The rear bumper of a hospital robot is soft foam round a stiff core. This part is the core: it carries the foam, floats on rubber mounts and shows switches where it has moved.

Positions in mm from the robot's upright axis, x forward; heights above the base plate:
- Body outline: 108 mm radius about (−175,±168), 1,500 mm back reaching x = −293, 750 mm flanks. Foam reaches 34 mm outside it.
- The front bumper begins at x = −60.
- Mounts: M6 studs at (−75,±240), seat at 20.
- Rests, 12 mm across, tops at 19.5: (−112,±248), (−270,±50).
- Reflective switches below, at (−97.4,±249.6), must lose sight of the metal after 2.5 mm of travel from their own rear corner.
- Load: a foot, 200 N, on the foam's rear edge.
- Wet cleaning. 100 a year.

A flat steel strip does all of this in one cut: 6 mm S355, laser-cut and zinc plated before the foam is poured round it.

The strip is 20 mm wide and runs from 2 to 22 mm outside the body's outline, which leaves 12 mm of foam before it. At each end a lug reaches 44 mm inside the outline, over mount, switch and side rest. Two tongues, 30 mm wide, reach over the rear rests.

A foot on the rear edge presses 57 mm behind those rests, and the two arms of the hoop hold it down from the mounts, 195 mm before them, with 200 N × 57 / 195 / 2 = 29 N each. Beside the tongues, where the strip runs across the robot, this bends the 20 × 6 mm section with 29 N × 190 mm = 5.5 N m, or 46 MPa, and twists it with 29 N × 230 mm = 6.7 N m, or 34 MPa of shear. Together that is √(46² + 3 × 34²) = 75 MPa, against a yield of 355 MPa.

A 10 × 16 mm window lies beside each switch, toward its own corner, with its edge 2.5 mm from the switch's middle. A push from there brings the window over it.

The part in OpenSCAD (millimetres):

```openscad
// Rear hoop. Its z starts at its underside, 20 mm above the base plate.

$fn = 96;

BASE_PLAN = [[305, 0, 100], [-175, 168, 108], [0, 750, 1500]];  // front and rear corners (x, y, r), bow radii
SEAM = 0.6;
MOUNT_RUN = 578;
MOUNT_INSET = 34;
SENSOR_RUN = 24;
SENSOR_INSET = 26;
HOOP_T = 6;
HOOP_OUT = 22;
HOOP_IN = 2;
LUG = [116, -11];  // width, and run of its middle past the mount
LUG_INSET = 44;
TONGUE = [30, 32];
TONGUE_BACK = 50;
BUMPER_TRIP = 2.5;
TRIP_WINDOW = [10, 16, 2];  // travel until a window of the hoop comes over its switch
BUMPER_SPLIT = -60;
CLEAR_M6 = 6.6;
eps = 0.01;

// Centre of the bow that is tangent to two corner circles
function bow_centre(a, b, bow) =
    let (p = [a.x, a.y], q = [b.x, b.y], gap = norm(q - p), way = (q - p) / gap,
         along = (pow(gap, 2) + pow(bow - a.z, 2) - pow(bow - b.z, 2)) / (2 * gap))
    p + way * along + [-way.y, way.x] * sqrt(pow(bow - a.z, 2) - pow(along, 2));

function heading(v) = atan2(v.y, v.x);

FRONT = BASE_PLAN[0];
REAR = BASE_PLAN[1];
SIDE_BOW = BASE_PLAN[2][1];
REAR_BOW = BASE_PLAN[2][2];
FRONT_C = [FRONT.x, FRONT.y];
REAR_C = [REAR.x, REAR.y];
SIDE_BOW_C = bow_centre(FRONT, REAR, SIDE_BOW);
REAR_BOW_C = bow_centre(REAR, [REAR.x, -REAR.y, REAR.z], REAR_BOW);
SIDE_START = heading(FRONT_C - SIDE_BOW_C);
SIDE_END = heading(REAR_C - SIDE_BOW_C);
BACK_START = heading(REAR_C - REAR_BOW_C);

// The left half of the plan as tangent arcs, from the nose: centre, radius, first angle, last angle, steps
ARCS = [
    [FRONT_C, FRONT.z, 0, SIDE_START, 100],
    [SIDE_BOW_C, SIDE_BOW, SIDE_START, SIDE_END, 200],
    [REAR_C, REAR.z, SIDE_END, BACK_START, 200],
    [REAR_BOW_C, REAR_BOW, BACK_START, 180, 100]
];

function chord(arc) = 2 * arc[1] * sin((arc[3] - arc[2]) / arc[4] / 2);

function arc_point(arc, angle, inset) = arc[0] + (arc[1] - inset) * [cos(angle), sin(angle)];

function step_angle(arc, i) = arc[2] + (arc[3] - arc[2]) * i / arc[4];

// The arc and the angle on it, to the nearest step, so far round from the nose
function on_wall(run, k = 0) =
    let (arc = ARCS[k], length = chord(arc) * arc[4])
    run > length && k < len(ARCS) - 1
        ? on_wall(run - length, k + 1)
        : [arc, step_angle(arc, round(run / chord(arc)))];

function base_point(run, inset) = let (w = on_wall(run)) arc_point(w[0], w[1], inset);

BASE_BACK = [for (arc = ARCS) chord(arc)] * [for (arc = ARCS) arc[4]];

module both_sides() {
    children();
    mirror([0, 1]) children();
}

// A place inside the base's outline; its y points inward.
module on_base(run, inset) {
    translate(base_point(run, inset))
        rotate(on_wall(run)[1] + 90)
            children();
}

module section(inset = 0) {
    hull()
        both_sides()
            polygon([for (arc = ARCS) for (i = [1:arc[4]]) arc_point(arc, step_angle(arc, i), inset)]);
}

module rounded_rectangle(wide, high, r) {
    offset(r) offset(delta = -r) square([wide, high], center = true);
}

// A tab from the place outward, ending within the hoop's band
module tab(wide, inset) {
    high = inset + HOOP_OUT - 8;
    translate([0, -high / 2]) rounded_rectangle(wide, high, 6);
}

module hoop_outline() {
    difference() {
        union() {
            difference() {
                section(-HOOP_OUT);
                section(-HOOP_IN);
            }
            both_sides() {
                on_base(MOUNT_RUN + LUG[1], LUG_INSET) tab(LUG[0], LUG_INSET);
                on_base(BASE_BACK - TONGUE_BACK, TONGUE[1]) tab(TONGUE[0], TONGUE[1]);
            }
        }
        both_sides() {
            // each switch answers to a push from its own corner
            translate(base_point(MOUNT_RUN + SENSOR_RUN, SENSOR_INSET))
                rotate(135)
                    translate([BUMPER_TRIP + TRIP_WINDOW[0] / 2, 0])
                        rounded_rectangle(TRIP_WINDOW[0], TRIP_WINDOW[1], TRIP_WINDOW[2]);
            on_base(MOUNT_RUN, MOUNT_INSET) circle(d = CLEAR_M6);
        }
        // What lies before the bumper's joint
        translate([BUMPER_SPLIT - SEAM / 2, -400]) square(800);
    }
}

linear_extrude(HOOP_T) hoop_outline();
```
